A spray gun's trigger moves the paint needle through a collar, which also guides the needle's rear half. The datum is the plane where the trigger meets the collar, with the needle shut; distances run rearward.

- Trigger: a flat web with a 4.5 mm wide slot for the needle. It pushes rearward with up to 265 N over a 3.5 mm stroke.
- Needle: 3.47 mm in diameter, rising to 3.525 mm between 1 and 8 mm. At 8 mm a shoulder steps up to a 4 mm tail.
- Guide: a fixed 7 mm bore that starts at 14.8 mm.
- Spring: 6 mm outside and 4.4 mm inside, bearing on the collar at 32 mm with 17 to 21 N forward.
- The collar must not shift on the needle, as its place sets when paint starts.
- Traces of thinner may reach it.
- Annual need: 20,000.

The two loads act in opposite directions, and each gets its own path. The trigger's 265 N goes through the collar's inner step straight onto the needle's shoulder. The spring's 21 N is held by a press fit: a bore reamed to 3.5 mm grips the needle's 3.525 mm seat over 7 mm. Pressing home against the shoulder also sets the collar's place without a gauge.

Behind the step the bore opens to 4.4 mm, 0.2 mm clear of the tail all round, so only the short seat needs reaming.

The outside is 6.94 mm, which leaves 0.06 mm in the guide. With 32 mm of length, 17 mm lies in the guide at rest and nearly 21 mm at full stroke. The ends are chamfered to 6.4 mm, still wider than the trigger's slot and the spring. The material is 303 stainless bar, turned.

The part in CadQuery (millimetres):

```python
"""Needle collar."""

import cadquery as cq

PLAY = 0.06
ROD_D = 3.5
NEEDLE_TAIL = 4
COLLAR_LENGTH = 32
COLLAR_BORE = 7
COLLAR_SEAT = 8
COLLAR = [(6.4, 0), (COLLAR_BORE - PLAY, 0.3), (COLLAR_BORE - PLAY, COLLAR_LENGTH - 0.3), (6.4, COLLAR_LENGTH)]

result = (
    cq.Workplane("XZ")
    .polyline([(0, 0), *[(d / 2, z) for d, z in COLLAR], (0, COLLAR_LENGTH)])
    .close()
    .revolve(360, (0, 0, 0), (0, 1, 0))
    .faces("<Z")
    .workplane()
    .cskHole(ROD_D, 4, 90)
    .faces(">Z")
    .workplane()
    .hole(NEEDLE_TAIL + 0.4, COLLAR_LENGTH - COLLAR_SEAT)
)
```
